On the right of a racing quadcopter, this upright wall joins the base plate to the battery deck; 10,000 are needed a year. Coordinates are y aft of the craft's centre and z above the ground, and its inner face is 19 mm from the centreline. The 3 mm base plate has its top at z = 24.5, with 9.6 mm edge notches at y = 10.5 and -27. The 2 mm deck, underside at z = 46, has tabs at y = -24 to -8 and 11.5 to 17. M2 threads meet the inner face at (23.5, 50.5), (-31, 35) and (61.5, 69.5). The canopy rests at z = 50 near y = -20 and -35. A USB socket faces out at y = -3, z = 36 to 39. Propellers of 63.5 mm radius turn 75 mm right of the centreline at y = ±76, between z = 40 and 48. In a crash the deck passes 18 N to this wall.

The wall is a flat profile with all its joints in one plane, so I rout it from 2 mm phenolic laminate.

Two T-shaped hooks reach under the base plate. Their feet are 13.5 mm wide on 9.5 mm necks, so they hold the wall down without screws from below; the side screws keep it from sliding out. Slots 2.15 mm high take the deck's tabs, since sheet thickness varies by about 0.1 mm.

Behind y = 30 the lower edge rises to z = 52 and then to 64, so the rear propeller passes underneath. The front edge stops near y = -37, about 3 mm from the front disc. A flat sill at z = 50 carries the canopy.

One window opens on the USB socket and another lightens the rear. The three M2 holes are countersunk, so no heads stand out.

CAD program (CadQuery, mm):

```python
"""Side plate right."""

import cadquery as cq

BASE_Z, BASE_T = 21.5, 3
BASE_TOP = BASE_Z + BASE_T
CUTTER_R, RELIEF_R = 1, 1.05  # inside corners of the routed plates
M2_CLEAR = 2.2
M2_SINK_D = 4.5
PLATE_T, PLATE_X, SIDE_SILL = 2, 19, 50
SIDE_OUTLINE = [(-35, BASE_TOP), (21.5, BASE_TOP), (21.5, 35), (30, 44), (30.5, 52), (43.5, 52.5), (44.5, 59), (50.5, 64), (65, 64), (65, 73.5), (61.5, 75.7), (20, 72), (13, 67.5), (13, 60.5), (1, 60.5), (-10.5, SIDE_SILL), (-38, SIDE_SILL), (-36, 46)]
SIDE_WINDOWS = [[(37, 67), (24, 67.5), (19.5, 65), (21, 60), (33.5, 60), (37.5, 63)], [(4, 39.5), (-15.5, 39.5), (-20, 36), (-20, 28.5), (-9.5, 29.5), (-9.5, 35.3), (4, 35.3)]]
SIDE_PIN_HOLES, SIDE_PIN_D = [(19.5, 54.5), (-26, 35)], 1.6
SPACER_AT = [(23.5, 50.5), (-31, 35)]  # (y, z) of the screws into two cross bars that meet the inner face
TAIL_SCREW_AT = (61.5, 69.5)
HOOK_AT, HOOK_NECK, HOOK_FOOT, HOOK_T = (10.5, -27), 9.5, 13.5, 1.5
SHEET_PLAY = 0.15
DECK_Z = 46
DECK_TABS = [(-24, -8), (11.5, 17)]


def outline(points, radius):
    """A polygon with all its corners rounded."""
    return cq.Sketch().polygon(points + points[:1]).vertices().fillet(radius)


hand = -1

hook_z = BASE_Z - SHEET_PLAY
middle = (hand * (PLATE_X + PLATE_T / 2), 0, 0)
plate = (
    cq.Workplane("YZ", origin=middle)
    .placeSketch(outline(SIDE_OUTLINE, 1.5 * CUTTER_R))
    .extrude(PLATE_T / 2, both=True)
)

for y in HOOK_AT:  # T-shaped hooks that reach under the base plate
    left, right = y - HOOK_NECK / 2, y + HOOK_NECK / 2
    # the corner reliefs leave a flat flank between them
    reliefs = (
        cq.Workplane("YZ", origin=middle)
        .pushPoints([(left - RELIEF_R, BASE_TOP), (right + RELIEF_R, BASE_TOP)])
        .circle(RELIEF_R)
        .extrude(PLATE_T, both=True)
    )
    hook = (
        cq.Workplane("YZ", origin=middle)
        .moveTo(y - HOOK_FOOT / 2, hook_z - HOOK_T)
        .lineTo(y + HOOK_FOOT / 2, hook_z - HOOK_T)
        .lineTo(y + HOOK_FOOT / 2, hook_z)
        .lineTo(right, hook_z)
        .threePointArc((right - RELIEF_R, hook_z + RELIEF_R), (right, hook_z + 2 * RELIEF_R))
        .lineTo(right, BASE_TOP)
        .lineTo(left, BASE_TOP)
        .lineTo(left, hook_z + 2 * RELIEF_R)
        .threePointArc((left + RELIEF_R, hook_z + RELIEF_R), (left, hook_z))
        .lineTo(y - HOOK_FOOT / 2, hook_z)
        .close()
        .extrude(PLATE_T / 2, both=True)
    )
    plate = plate.cut(reliefs).union(hook)

for window in SIDE_WINDOWS:
    plate = plate.cut(
        cq.Workplane("YZ", origin=middle)
        .placeSketch(outline(window, 1.2 * CUTTER_R))
        .extrude(PLATE_T, both=True)
    )

for a, b in DECK_TABS:
    plate = plate.cut(
        cq.Workplane("YZ", origin=middle)
        .center((a + b) / 2, DECK_Z + PLATE_T / 2)
        .slot2D(b - a + PLATE_T + SHEET_PLAY, PLATE_T + SHEET_PLAY)
        .extrude(PLATE_T, both=True)
    )

plate = plate.cut(
    cq.Workplane("YZ", origin=middle)
    .pushPoints(SIDE_PIN_HOLES)
    .circle(SIDE_PIN_D / 2)
    .extrude(PLATE_T, both=True)
)

outer_face = cq.Plane(origin=(hand * (PLATE_X + PLATE_T), 0, 0), xDir=(0, hand, 0), normal=(hand, 0, 0))
result = (
    plate.copyWorkplane(cq.Workplane(outer_face))
    .pushPoints([(hand * y, z) for y, z in [*SPACER_AT, TAIL_SCREW_AT]])
    .cskHole(M2_CLEAR, M2_SINK_D, 90)
)
```
